- Clamps a robot's fixed wheel axle up into its block, whose bore is open below.
- Datum: the axle's middle line and its inner end.
- The 17 mm axle has a flat on its underside, 6.5 mm below the middle line and 11 mm wide, full depth from the end to 35.5 mm along.
- The block's underside lies 5.5 mm below the middle line. It is 80 mm wide and 45 long.
- Four M6 screws come up from below, 16 mm to each side, at 8 and 27 mm along. Each is tightened to about 8 kN.
- The motor twists the axle with up to 12 N m.
- The axle runs 97.5 mm above the road. Keep everything, screw heads included, 60 mm clear of it.
- Road splash and salt. 100 a year.

All the clamp force must land on the flat, so the cap is a plain bar that touches nothing else: 1 mm stays open between it and the block. I saw it from 6061-T6 flat bar, drill it in a jig and anodise it against salt.

It is 50 mm wide and 35 long, just within the full-depth flat. Four 6.6 mm holes take the screws.

Thickness follows from bending. Two screws a side pull with 16 kN, about 13 mm from the middle of each half of the flat: 212 N m. At 15 mm thick the section gives 1,312 mm³ and 162 MPa, under the alloy's 276. At 10 mm it would be 364 MPa and would yield.

The motor's 12 N m presses on the flat's edge, 5.5 mm out, with 2.2 kN, far below the 32 kN clamp. Screw heads end 70 mm above the road.

The part in OpenSCAD (millimetres):

```openscad
// Axle cap. Y points up and Z outward along the axle; the origin lies on the axle's middle line, 105 outward of its inner end.

$fn = 96;

CLEARANCE = 6.6;  // M6
REAR_Y = 213;
AXLE_FLAT = 6.5;
CAP_T = 15;
CLAMP_X = 16;
CLAMP_YS = [116, 135];
CAP_W = 2 * CLAMP_X + 18;
CAP_L = 35;
CAP_U = (CLAMP_YS[0] + CLAMP_YS[1]) / 2 - REAR_Y;  // middle of the cap along z
CLAMP_HOLES = [for (x = [-CLAMP_X, CLAMP_X], y = CLAMP_YS) [x, y - REAR_Y]];  // x, z
eps = 0.01;

module clamp_holes() {
    for (p = CLAMP_HOLES)
        translate([p[0], -AXLE_FLAT - CAP_T - eps, p[1]])
            rotate([-90, 0, 0])
                cylinder(d = CLEARANCE, h = CAP_T + 2 * eps);
}

difference() {
    translate([-CAP_W / 2, -AXLE_FLAT - CAP_T, CAP_U - CAP_L / 2])
        cube([CAP_W, CAP_T, CAP_L]);
    clamp_holes();
}
```
